We need the rear panel and both end walls of a busway plug-in unit's box. Indoors, IP20, 500 a year.

Datum: centre of the 1200 x 590 mm footprint on the rearmost plane; x to the line end, z to the cover.
- Side walls, 1.5 mm, weld to both long edges, inside the 590. The cover rests at z 273.5.
- The 400 mm busway housing crosses in y, centred on x 15, its face at z 30 on 12 mm rails. Rail screws, 6.3 mm: x -260, 15, 290; y ±281.
- Clamp hooks reach 275 either side of x 15. Leave 50 beyond for a hand.
- Stab moulding, 256 x 410, centred at (15, -21). Its three live shrouds, 600 A each, span 162 x 348. M6 screws: x -103, 133; y -216, -86, 44, 174.
- A 5 mm interlock lever at y -228.5 works between x 145 and 182.
- Earth finger rivets, 5 mm: (-150, 110), (-150, 130).
- A lifting rib on the line-end wall carries 89 kg, 873 N.

The panel has to let the housing sink 30 mm into the box and close both ends. I use 1.5 mm DC01, laser cut and bent as one strip 587 mm wide, which fits between the side walls. Six bends form the end walls and the recess, so only the long edges are left to weld.

The recess is 42 mm deep: 12 mm of rail and 30 mm of housing. At 660 mm long it leaves 55 mm beyond the hooks at each end.

All three shrouds share one window, 212 x 366 mm. With a hole for each, steel would ring every phase singly, and its alternating field would heat the ring. The moulding still laps the sheet by 22 mm all round.

The lever's window is 50 x 11 mm, which leaves 3 mm beside each face of the lever. Screw holes are 7 mm, and rivet holes 5.2 mm.

CAD program (CadQuery, mm):

```python
"""Back. Back, saddle and both end walls in one strip."""

from math import cos, radians, sin
import cadquery as cq

LENGTH, WIDTH, HEIGHT, SHEET = 1200, 590, 275, 1.5
WALL_TOP, INSIDE = HEIGHT - SHEET, WIDTH / 2 - SHEET
SADDLE_X, SADDLE_L, SADDLE_Z = 15, 660, 42
SADDLE_ENDS = (SADDLE_X - SADDLE_L / 2, SADDLE_X + SADDLE_L / 2)
CLEAR_6 = 7
STAB_PITCH = 60
RAIL_W = 25
RAIL_SCREWS = (-275, 0, 275)
RAIL_Y = INSIDE - RAIL_W / 2
FINGER_AT = (-150, 100)
FINGER_RIVETS = [(0, 10), (0, 30)]
BRACE_W = 20
AXIS_X = 226
CAM_T = 5
FAR_ARM_Y = 231
LOCK_R = 96
LOCK_ANGLE = 243
POLE_PITCH, COPPER, COPPER_R, BAR_W = 140, 6, 8, 50
POLES = [i * POLE_PITCH + 15 for i in (-1, 0, 1)]  # y of each phase's switch contacts, inside the box
FOOT = COPPER / 2 + COPPER_R + BAR_W / 2  # from there to the middle of the phase's stab, toward -y
STABS = [(SADDLE_X + (i - 1) * STAB_PITCH, y - FOOT) for i, y in enumerate(POLES)]
STAB_BASE = (256, 410)
STAB_RIM = 22
BRACE_XS, BRACE_YS = [i * (STAB_BASE[0] - BRACE_W) / 2 for i in (-1, 1)], [k * 130 for k in (-1.5, -0.5, 0.5, 1.5)]
STAB_SCREWS = [(x, y) for x in BRACE_XS for y in BRACE_YS]


def polar(r, angle):
    return r * cos(radians(angle)), r * sin(radians(angle))


def moved(points, by):
    return [(x + by[0], y + by[1]) for x, y in points]


LOCK_AT = polar(LOCK_R, LOCK_ANGLE)


def at_heights(*heights):
    """Picks the edges that lie at one of the heights."""
    return lambda edge: any(abs(edge.Center().z - z) < 0.01 for z in heights)


def window(length, width, r, at):
    """A cutter for a rounded opening in the saddle."""
    return (
        cq.Workplane("XY", origin=(at[0], at[1], SADDLE_Z))
        .rect(length, width)
        .extrude(SHEET)
        .edges("|Z")
        .fillet(r)
    )


end = LENGTH / 2
left, right = SADDLE_ENDS
saddle_top = SADDLE_Z + SHEET

back = (
    cq.Workplane("XZ")
    .polyline([
        # underside
        (-end, WALL_TOP), (-end, 0), (left, 0), (left, SADDLE_Z),
        (right, SADDLE_Z), (right, 0), (end, 0), (end, WALL_TOP),
        # upper side
        (end - SHEET, WALL_TOP), (end - SHEET, SHEET), (right + SHEET, SHEET), (right + SHEET, saddle_top),
        (left - SHEET, saddle_top), (left - SHEET, SHEET), (-end + SHEET, SHEET), (-end + SHEET, WALL_TOP),
    ])
    .close()
    .extrude(INSIDE, both=True)
)
# bends, outside and inside
back = back.edges("|Y").filter(at_heights(0, saddle_top)).fillet(2 * SHEET)
back = back.edges("|Y").filter(at_heights(SHEET, SADDLE_Z)).fillet(SHEET)

# openings
# one window for all phases, so that no steel rings a single one
back = back.cut(window(STAB_BASE[0] - 2 * STAB_RIM, STAB_BASE[1] - 2 * STAB_RIM, 10, STABS[1]))
back = back.cut(window(50, 11, 2, (AXIS_X + LOCK_AT[0] - 14, CAM_T / 2 - FAR_ARM_Y)))
for d, points in ((CLEAR_6, moved(STAB_SCREWS, STABS[1])), (5.2, moved(FINGER_RIVETS, FINGER_AT)),
                  (CLEAR_6, [(SADDLE_X + x, k * RAIL_Y) for x in RAIL_SCREWS for k in (-1, 1)])):
    back = back.cut(
        cq.Workplane("XY", origin=(0, 0, SADDLE_Z)).pushPoints(points).circle(d / 2).extrude(SHEET)
    )

result = back
```
